A carrier's deck lifts off for service and is held by four M10 bolts put in from the sides. Each bolt needs a lug that hangs from a deck rib.

The rib is a 25 mm square tube running in the bolt's direction; its underside is 28 above the bolt's axis and the deck sheet lies on top, at 53. The bolt draws the lug's outer face against a support on the box wall. The lug is welded on 0.5 mm clear of that support, and the wall is 2 mm steel sheet. On the lug's inner face sits an M10 nut with a round collar, 12.4 across and 1.15 long.

When the brakes close on a slope, each lug takes 500 N sideways to the bolt. Lifting the carrier by its deck pulls 400 N down on it. Quantity: 800 a year.

The lug is a flat plate across the rib, cut from 3 mm S235 by laser. It is 45 wide and 62 high. A notch of 25.3 mm lets it straddle the tube, so it locates itself sideways and can be welded along both flanks. The two legs reach 17.5 mm up the rib and end 7.5 below the deck sheet.

A 12.5 mm hole takes the nut's collar, which centres the nut while it is welded on. The collar is shorter than the plate is thick, so the outer face stays flat for clamping.

The 500 N, 28 mm below the rib, makes 14 N m. Shared by the two legs, that is about 14 MPa. The bolt also has the 0.5 mm gap to close. The plate springs outward by only about 0.2 mm before it yields at the rib, and that takes nearly 0.6 kN. The box wall is softer and comes in for most of the gap, so it must not be stiffened there unless the gap is made smaller.

The model, in CadQuery:

```python
"""Deck lug, drawn flat: Y points up and Z along the bolt. Straddles a rib and hangs inside a support; the origin is its bolt, and the hole takes the weld nut's collar."""

import cadquery as cq

SHEET = 3
CUT_PLAY = 0.3  # of a laser-cut window round a tube, tab or spigot
DECK_Z = 400
DECK_T = 3
RAIL = (25, 1.5, 3)
RAIL_Z, DECK_UNDER = DECK_Z - DECK_T - RAIL[0] / 2, DECK_Z - DECK_T - RAIL[0]
DECK_LUG, BOLT_Z = (45, 62), DECK_UNDER - 28  # four bolts through the box's sides hold the deck, which lifts off whole
WELD_COLLAR = (12.5, 1.15)

lug = (
    cq.Workplane("XY")
    .center(0, RAIL_Z - BOLT_Z + 5 - DECK_LUG[1] / 2)
    .rect(*DECK_LUG)
    .extrude(SHEET)
    .edges("|Z")
    .fillet(4)
)
window = (
    cq.Workplane("XY")
    .center(0, RAIL_Z - BOLT_Z)
    .rect(RAIL[0] + CUT_PLAY, RAIL[0])
    .extrude(SHEET)
)
collar_hole = cq.Workplane("XY").circle(WELD_COLLAR[0] / 2).extrude(SHEET)

result = lug.cut(window).cut(collar_hole)
```
